Each of the two lift-up doors on an enclosed printer has a window of 1,030 × 715 mm in its 1.5 mm steel skin, and needs a pane behind it, 60 a year. The flat area behind the skin is 1,250 × 880. From the window's centre, M4 studs stand on the skin in two rows, 368.5 up and down, four to a row at 330 pitch; strips and nuts over them press the pane's edge to the skin. The operator lifts the door by hand, so weight counts. The room varies by 20 K, and some solvent vapour is about despite an extractor.

The pane must be clear, light and safe if knocked. In 5 mm acrylic it weighs 1,074 × 757 × 5 × 1.19e-6 = 4.8 kg; glass of that size would weigh about 10.

It laps the skin by 22 mm at the sides and 21 at top and bottom, which takes in the stud rows and leaves 6.5 mm outside the holes.

The holes are 7 mm on 4 mm studs. Acrylic grows about 58e-6 per kelvin more than steel, so at the outer studs, 495 from the middle, 20 K shifts it 0.6 mm. The holes allow 1.5, and it doesn't crack at the studs.

The laser cuts outline and holes together, with 5 mm corners. The weak spot is solvent: laser-cut acrylic edges can craze in vapour, and that has to be tested with the customers' pastes.

CAD program (CadQuery, mm):

```python
"""Door pane."""

import cadquery as cq

WINDOW_W, DOOR_WINDOW = 1030, (935, 1650)
PANE_T = 5
PANE_LAP = 22
STUD_PITCH = 330

PANE_EDGE = (DOOR_WINDOW[1] - DOOR_WINDOW[0] + PANE_LAP) / 2


def make_door_pane():
    return (
        cq.Workplane("XZ")
        .rect(WINDOW_W + 2 * PANE_LAP, 2 * PANE_EDGE + PANE_LAP - 2)
        .extrude(-PANE_T)
        .edges("|Y")
        .fillet(5)
        .faces("<Y")
        .workplane(origin=(0, 0, 0))
        .rarray(STUD_PITCH, 2 * PANE_EDGE, 4, 2)
        .hole(7)
    )


result = make_door_pane()
```
